Needed: 50,000 a year of the fastest compound gear in a micro servo. Heights are from its lower face, mm.

- It turns freely on a 1 mm h6 pin, at about 3,100 rpm.
- Driven by a 10-tooth pinion: module 0.15, 20°, shift +0.5, tip 1.92, at 5.1 centres, z -0.15 to 1.45. Ratio 5.8:1.
- Drives a 47-tooth wheel on the opposite side: module 0.2, 20°, shift -0.5, tip 9.64, at 5.7 centres, z 0.85 to 1.55. Ratio 4.7:1.
- Under that wheel is its hub, 2.2 across, from z 0.
- A further gear on the same pin rests on this one at z 2.0.
- Both are carried by a fixed thrust boss round the pin, 2.2 across, with its top at z 0.
- Torque: 12 mN m at stall.
- Greased, -15 to +60 °C.
- The maker's finest hob is module 0.3, and it can't grind so small a bore.

The ratios fix 58 teeth on the wheel and 10 on the pinion. Both modules are finer than the hob, so wheel and pinion are one metal injection moulding in 42CrMo4. The bore is reamed to 1.03 mm, +0.02, before hardening, because it can't be ground afterwards.

At 12 mN m the wheel's teeth carry only about 3 N, so 0.5 mm of width is enough. That thinness also keeps the wheel 0.35 mm below the one it overlaps. Its tip diameter of 8.88 mm passes the neighbour's hub with 0.16 mm to spare.

The pinion carries about 12 N. It has a shift of +0.5 for thicker roots, and 0.3 mm of steel remains between root and bore. It runs on up to z 2.0, past the 0.7 mm wheel that it drives, so that its end face carries the gear above.

The model, in CadQuery:

```python
"""First gear."""

import cadquery as cq
from math import acos, cos, hypot, pi, radians, sin, sqrt, tan

MOTOR_CENTRES, PIN_CENTRES = 5.1, 5.7
STAGES = [  # the pinion's shift, and its way to the wheel
    dict(module=0.15, angle=20, pinion=10, wheel=58, shift=0.5, pinion_tip=1.92, wheel_tip=8.88, centres=MOTOR_CENTRES, toward=90),
    dict(module=0.2, angle=20, pinion=10, wheel=47, shift=0.5, pinion_tip=2.56, wheel_tip=9.64, centres=PIN_CENTRES, toward=90),
]
BACKLASH, TIP_GAP = 0.015, 0.06  # taken off each tooth; between a tip and its mate's root
PIN_D = 1
RUN = 0.03
BREAK = 0.1  # chamfer on small edges
FACE, LENGTH, BORE = 0.5, 2, PIN_D + RUN  # wheel's width, whole length, bore


def polar(r, angle):
    return r * cos(angle), r * sin(angle)


def involute(angle):
    return tan(angle) - angle


def toothed(stage, teeth, shift, tip, mate_tip, first):
    """Involute spur teeth with full round roots; the first one points `first` degrees from +x."""
    module, alpha, step = stage["module"], radians(stage["angle"]), 2 * pi / teeth
    base_r, tip_r, root_r = module * teeth / 2 * cos(alpha), tip / 2, stage["centres"] - mate_tip / 2 - TIP_GAP
    thick = module * (pi / 2 + 2 * shift * tan(alpha)) - BACKLASH

    def half(r):
        return thick / (module * teeth) + involute(alpha) - involute(acos(min(base_r / r, 1)))

    # The root's round runs into the flank at foot_r: on a radial line below the base circle, or else on the involute
    gap = step / 2 - half(base_r)
    foot_r = root_r * cos(gap) / (1 - sin(gap))
    if foot_r > base_r:
        root_round = 0
        for _ in range(20):
            root_round = base_r * (step / 2 - half(root_r + root_round))
        foot_r = hypot(base_r, sqrt((root_r + root_round) ** 2 - base_r**2) - root_round)
    start_r = max(foot_r, base_r)
    flank = [start_r + (tip_r - start_r) * share for share in (0, 0.1, 0.3, 0.65, 1)]

    outline = cq.Workplane("XY").moveTo(*polar(foot_r, radians(first) - half(foot_r)))
    for k in range(teeth):
        mid = radians(first) + k * step
        rising = [polar(r, mid - half(r)) for r in flank]
        falling = [polar(r, mid + half(r)) for r in reversed(flank)]
        if foot_r < start_r:
            outline = outline.lineTo(*rising[0])
        outline = (
            outline.threePointArc(rising[1], rising[2])
            .threePointArc(rising[3], rising[4])
            .threePointArc(polar(tip_r, mid), falling[0])
            .threePointArc(falling[1], falling[2])
            .threePointArc(falling[3], falling[4])
        )
        if foot_r < start_r:
            outline = outline.lineTo(*polar(foot_r, mid + half(foot_r)))
        outline = outline.threePointArc(polar(root_r, mid + step / 2), polar(foot_r, mid + step - half(foot_r)))
    return outline.close()


def pinion_teeth(stage):
    return toothed(stage, stage["pinion"], stage["shift"], stage["pinion_tip"], stage["wheel_tip"], stage["toward"])


def wheel_teeth(stage):
    """Shifted to span the stage's centres, with a gap toward the pinion."""
    alpha, count = radians(stage["angle"]), stage["pinion"] + stage["wheel"]
    working = acos(stage["module"] * count / 2 * cos(alpha) / stage["centres"])
    shift = (involute(working) - involute(alpha)) * count / (2 * tan(alpha)) - stage["shift"]
    first = stage["toward"] + 180 + 180 / stage["wheel"]
    return toothed(stage, stage["wheel"], shift, stage["wheel_tip"], stage["pinion_tip"], first)


# Wheel and pinion are one steel moulding; such teeth are usually hobbed, but the finest hob is module 0.3
wheel = wheel_teeth(STAGES[0]).extrude(FACE)
pinion = pinion_teeth(STAGES[1]).extrude(LENGTH - FACE).translate((0, 0, FACE))
bore = cq.Workplane("XY").circle(BORE / 2).extrude(LENGTH)

result = (
    wheel.union(pinion)
    .cut(bore)
    .faces("<Z")
    .edges(cq.selectors.NearestToPointSelector((0, 0, 0)))
    .chamfer(BREAK)
)
```
